- Closes the back of a three-jaw chuck, keeping grease in and chips out of its scroll and pinions.
- Datum: the chuck's back face, positive toward the jaws.
- The cavity is 161 mm in diameter. In its middle stands a hub, 90 mm outside with a 65 mm through bore, ending at z = 10 mm. It has three M5 threads on a 78 mm circle.
- The pinions reach back to z = 12 mm.
- The mounting plate's register enters the back up to z = 4.5 mm.
- The spindle's nose, 55 mm in diameter, stands in the 65 mm bore, and work may pass through it.
- No load but its own weight and handling; the whole chuck turns slowly.
- Coolant and fine chips. 400 a year.

Between the register at 4.5 mm and the pinions at 12 mm there is room for a thin flat disc and little else. It sits on the hub's end at 10 mm and is 4.5 mm thick, so its back lies at 5.5 mm. That leaves 1 mm to the mounting plate and 2 mm to the pinions.

The outside is 160.4 mm, a gap of 0.3 mm all round. This is narrow enough to hold grease, yet the disc drops in without force and is located by its screws alone. The 65 mm bore matches the hub, so it clears the spindle's nose by 5 mm all round.

Screw heads may not stand proud in a 1 mm gap, so the three M5 holes are countersunk. The sinks go about 3 mm deep and leave 1.5 mm of full hole beneath.

Nothing loads the disc, so cast iron will do. It is a cast blank, turned on both faces and edges, then drilled.

CAD program (build123d, mm):

```python
"""Chuck cover. Here z = 0 is the face on the hub's end, 10 mm in from the chuck's back face, and z runs toward the back, against the brief's datum."""

from math import cos, radians, sin
from build123d import *

def polar(r, angle, about=(0, 0)):
    return about[0] + r * cos(radians(angle)), about[1] + r * sin(radians(angle))


CLEARANCE = {4: 4.5, 5: 5.5, 6: 6.6, 8: 9, 10: 11}
COUNTERSINK = {4: 9.4, 5: 11.4}
LEAD_IN = 0.5
CHUCK_BORE = 65
CAVITY_D = 161
COVER_T = 4.5
COVER_SCREW_R = 39
CUT = Mode.SUBTRACT


class Turned(BasePartObject):
    """A half section of (diameter, z) corners, revolved about z; a third number chamfers its corner."""

    def __init__(self, *corners, mode=Mode.ADD):
        at, points = [Vector(c[0] / 2, c[1]) for c in corners], []
        for i, corner in enumerate(corners):
            ends = (at[i - 1], at[(i + 1) % len(at)])
            points += [at[i] + (end - at[i]).normalized() * corner[2] for end in ends] if any(corner[2:]) else [at[i]]
        with BuildPart() as solid:
            with BuildSketch(Plane.XZ):
                Polygon(*points, align=None)
            revolve(axis=Axis.Z)
        super().__init__(solid.part, mode=mode)


class Shaft(Turned):
    """Steps of (diameter, z at which it ends) from z = start, with both ends chamfered; the diameters in seats have a lead-in."""

    def __init__(self, start, *steps, bore=0, ends=(0.5, 0.5), seats=(), mode=Mode.ADD):
        starts = [start] + [z for _, z in steps]
        corners = [(d, z) for (d, end), begin in zip(steps, starts) for z in (begin, end)]
        between = [(d, z, LEAD_IN * (round(d) in seats and d == max(e for e, at in corners if at == z))) for d, z in corners[1:-1]]
        super().__init__((bore, start), (*corners[0], ends[0]), *between, (*corners[-1], ends[1]), (bore, starts[-1]), mode=mode)


def bore(d, start, end):
    Shaft(start, (d, end), ends=(0, 0), mode=CUT)


def ring_of(r, count, start=0):
    return [polar(r, start + 360 * k / count) for k in range(count)]


with BuildPart() as cover:
    Shaft(0, (CAVITY_D - 0.6, COVER_T), bore=CHUCK_BORE, ends=(0, 0))
    with Locations(*[(*at, COVER_T) for at in ring_of(COVER_SCREW_R, 3)]):
        CounterSinkHole(CLEARANCE[5] / 2, COUNTERSINK[5] / 2, counter_sink_angle=90)

result = cover.part
```
